A surveying instrument is levelled with three upright screws, and each needs a knob for wet or gloved fingers. Take the top of the screw's 10 mm collar as datum: a knurled seat, 9 mm across, rises 7.5 mm from it. Round the screw hangs a sleeve of the body above, 17 mm outside and 14 inside. Its end is 7.5 mm above the datum at mid travel, moves 5 mm either way, and must find its lower stop on the knob. At mid travel a bush inside the sleeve stays 14 mm above the datum and the body's flat underside 16.5 mm. The screw's lower end bears 71 N, of which its M8 x 0.75 thread carries 21 N, and it takes about 0.05 N m to turn. We need 4,500 a year.

The sleeve comes down to 2.5 mm above the collar, so the knob is a cup, open at the top, with a 2.5 mm floor that serves as the stop. Its hub is at most 13.3 mm across and passes inside the sleeve with 0.35 mm to spare. It is 8 mm high and stays 1 mm under the bush at the lowest point. The rim, at 10 mm, clears the body by 1.5.

At 4,500 a year it is moulded in PC-ABS. The bore tapers from 8.99 to 8.84 mm, which gives draft and a press fit on the knurl. Twelve round ribs in three groups bring the knob to 35.8 mm across, so turning takes about 3 N at the fingers. The ribs and the cup's walls taper for release, and the floor's outer corner is rounded by 1.25 mm.

CAD program (build123d, mm):

```python
"""Foot knob. z points up, and the top of the screw's collar lies at z = 17."""

import math
from build123d import *

WALL = 2.5  # mouldings
PLAN = Plane.XY
CUT = Mode.SUBTRACT


def tan(angle):
    return math.tan(math.radians(angle))


def polar(radius, angle):
    return radius * math.cos(math.radians(angle)), radius * math.sin(math.radians(angle))


def spun(profile, plane=PLAN, spots=((0, 0),), mode=Mode.ADD):
    """Revolves a closed profile of (diameter, height) about the plane's normal, at each spot."""
    ring = Solid.revolve(Face(Wire.make_polygon([(d / 2, 0, h) for d, h in profile])), 360, Axis.Z)
    add([ring.moved(plane.location * Pos(*spot)) for spot in spots], mode=mode)


def pegs(steps, plane=PLAN, spots=((0, 0),), mode=Mode.ADD):
    """Solid rounds through steps of (diameter, height): bosses, or holes when cut."""
    spun([(0, steps[0][1]), *(step for step in steps if step[0] or step is not steps[-1]), (0, steps[-1][1])], plane, spots, mode)


def rounds(d, start, end, plane=PLAN, spots=((0, 0),), angle=0, mode=Mode.ADD):
    """Round bosses that narrow by angle from start to end."""
    pegs([(d, start), (d - 2 * abs(end - start) * tan(angle), end)], plane, spots, mode)


def holes(d, start, end, plane=PLAN, spots=((0, 0),), angle=0):
    rounds(d, start, end, plane, spots, angle, CUT)


FOOT_KNOB_D, FOOT_KNOB_Z = 34, (17, 27)

low, high = FOOT_KNOB_Z
with BuildPart() as piece:
    pegs([(FOOT_KNOB_D - 0.6, low), (FOOT_KNOB_D - 1, high - 1), (FOOT_KNOB_D - 3, high)])
    rounds(2.4, low, high - 1.2, PLAN, [polar(FOOT_KNOB_D / 2 - 0.3, group + step) for group in (0, 120, 240) for step in (-16.5, -5.5, 5.5, 16.5)], 1.5)
    with BuildPart(mode=CUT) as well:
        spun([(13.3, low + WALL), (FOOT_KNOB_D - 6.4, low + WALL), (FOOT_KNOB_D - 5.8, high + 1), (0, high + 1), (0, high - 2), (13, high - 2)])
        fillet(well.faces().sort_by(Axis.Z)[0].outer_wire().edges(), WALL / 2)
    holes(9.01, low - 1, high, angle=0.55)

result = piece.part
```
